Each of two film-stretching rollers ends at the top in a shaft that runs in a bearing and carries a gear; 400 such ends are needed a year. Heights count from the end of the roller's steel tube, which is 60 mm across and bored to 55 mm for a depth of 21 mm. A 6804 bearing (20 x 32 x 7) sits in a fixed plate from 11 to 18 mm. The gear lies from 30 to 46 mm, with a 14 mm bore and a 5 x 5 x 14 key, and is held by an M5 screw with a washer. Film pull puts 10 N m on the shaft, and 17 at peak, when the gear teeth push it sideways with up to 1,200 N. The roller's other bearing fixes it lengthwise.

Every interface is round and on one axis, so the piece is turned from S355 bar, with the keyway milled afterwards.

A plug 55.05 mm across and 20 mm long is pressed into the tube's bore, and a 59 mm collar stops it at the tube's end. The press carries the torque, so there is no weld to pull the shaft out of line.

The bearing journal is ground to 20 k5 (20.002 to 20.011 mm), and the bearing is pressed on by its inner ring, against the shoulder at 10.2 mm. The teeth's push keeps its direction while the shaft turns, so on a sliding journal of 19.99 mm, up to 0.01 mm loose, the inner ring would creep round and wear it. The outer ring stands still under that push, and can be the one that slides: the plate's designer is asked to bore the seat to 32 H7 (32.000 to 32.025 mm), and the plate is lowered over the bearing. The seat runs from 11 to 18 mm and the bearing reaches from 10.2 to 17.2 mm, which leaves 0.8 mm of room above it. The roller can grow or sit a little high without loading the bearing endways.

At 30 mm the shaft steps down to 14 mm, and the gear stands on that step. The end stops 0.3 mm below the gear's top face, so the M5 screw's washer clamps the gear and not the shaft. With 8 mm of lever, 1,200 N gives 36 MPa at the step. The key's flank carries 10 / 0.007 = 1,430 N on 18 mm², or 79 MPa, and 135 MPa at peak.

The part in build123d (millimetres):

```python
"""Upper journal."""

from build123d import *

PITCH = {3: 0.5, 4: 0.7, 5: 0.8, 6: 1, 8: 1.25, 10: 1.5, 12: 1.75, 20: 2.5}  # ISO 261 coarse threads
B6804 = (20, 32, 7)
SHAFT_PRESS = 0.006  # interference of a ball bearing on a k5 journal
TOP_Z = 603
CORE_D = 60
CORE_Z = (58, 592)
END_PLAY = 0.8
PLUG_D, PLUG_L, PLUG_PRESS = 55, 20, 0.05  # the journals are pressed into the core's bored ends, and hold 170 N m
GEAR_Z, GEAR_W, GEAR_BORE, GEAR_KEY = 622, 16, 14, (5, 5, 14)


def outline(corners, plane=Plane.XY):
    """A closed sketch through corners (x, y), or (x, y, radius) where they are rounded."""
    with BuildSketch(plane) as sketch:
        Polygon(*[c[:2] for c in corners], align=None)
        for c in corners:
            if len(c) > 2:
                fillet(sketch.vertices().sort_by_distance((c[0], c[1], 0))[0], c[2])
    return sketch.sketch


def turned(profile, plane=Plane.XY, mode=Mode.ADD):
    """Revolves a half section of (radius, height) about the plane's normal."""
    section = Plane(plane.origin, plane.x_dir, -plane.y_dir)
    revolve(outline(profile, section), Axis(plane.origin, plane.z_dir), mode=mode)


def stepped(steps, start=0, bore=0, edge=0.5):
    """The half section of a shaft of (diameter, end) steps, with a lead-in at both ends and on every free edge."""
    profile, z = [(bore / 2, start)], start
    for k, (d, end) in enumerate(steps):
        before, after = steps[k - 1][0] if k else 0, steps[k + 1][0] if k + 1 < len(steps) else 0
        profile += [(d / 2 - edge, z), (d / 2, z + edge)] if before < d - 3 * edge else [(d / 2, z)]
        profile += [(d / 2, end - edge), (d / 2 - edge, end)] if after < d - 3 * edge else [(d / 2, end)]
        z = end
    return [*profile, (bore / 2, z)]


def bosses(points, d, heights, plane=Plane.XY, mode=Mode.ADD):
    with Locations(*[plane.location * Pos(x, y, sum(heights) / 2) for x, y in points]):
        Cylinder(d / 2, heights[1] - heights[0], mode=mode)


def drilled(plane, d, depth):
    """A blind hole down from the plane, with the drill's point."""
    turned([(0, 0), (d / 2, 0), (d / 2, -depth), (0, -depth - 0.3 * d)], plane, Mode.SUBTRACT)


def tapped(plane, size, depth):
    """A blind thread down from the plane, drilled three pitches deeper."""
    bosses([(0, 0)], size, (-depth, 0), plane, Mode.SUBTRACT)
    drilled(plane, size - PITCH[size], depth + 3 * PITCH[size])


def end_face(z, way):
    return Plane((0, 0, z), (1, 0, 0), (0, 0, way))


def keyway(d, key, z):
    """A DIN 6885 seat on the +x side of a shaft, centred at z."""
    with BuildSketch(Plane((d / 2 - 0.6 * key[1], 0, z), (0, 0, 1), (1, 0, 0))) as slot:
        SlotOverall(key[2], key[0])
    extrude(slot.sketch, amount=key[1], mode=Mode.SUBTRACT)


shoulder, gear = TOP_Z - END_PLAY - CORE_Z[1], GEAR_Z - CORE_Z[1]
with BuildPart() as journal:
    turned(stepped([(PLUG_D + PLUG_PRESS, 0), (CORE_D - 1, 3), (23.5, shoulder), (B6804[0] + SHAFT_PRESS, gear), (GEAR_BORE - 0.02, gear + GEAR_W - 0.3)], -PLUG_L))
    keyway(GEAR_BORE, GEAR_KEY, gear + GEAR_W / 2)
    tapped(end_face(gear + GEAR_W - 0.3, 1), 5, 12)

result = journal.part
```
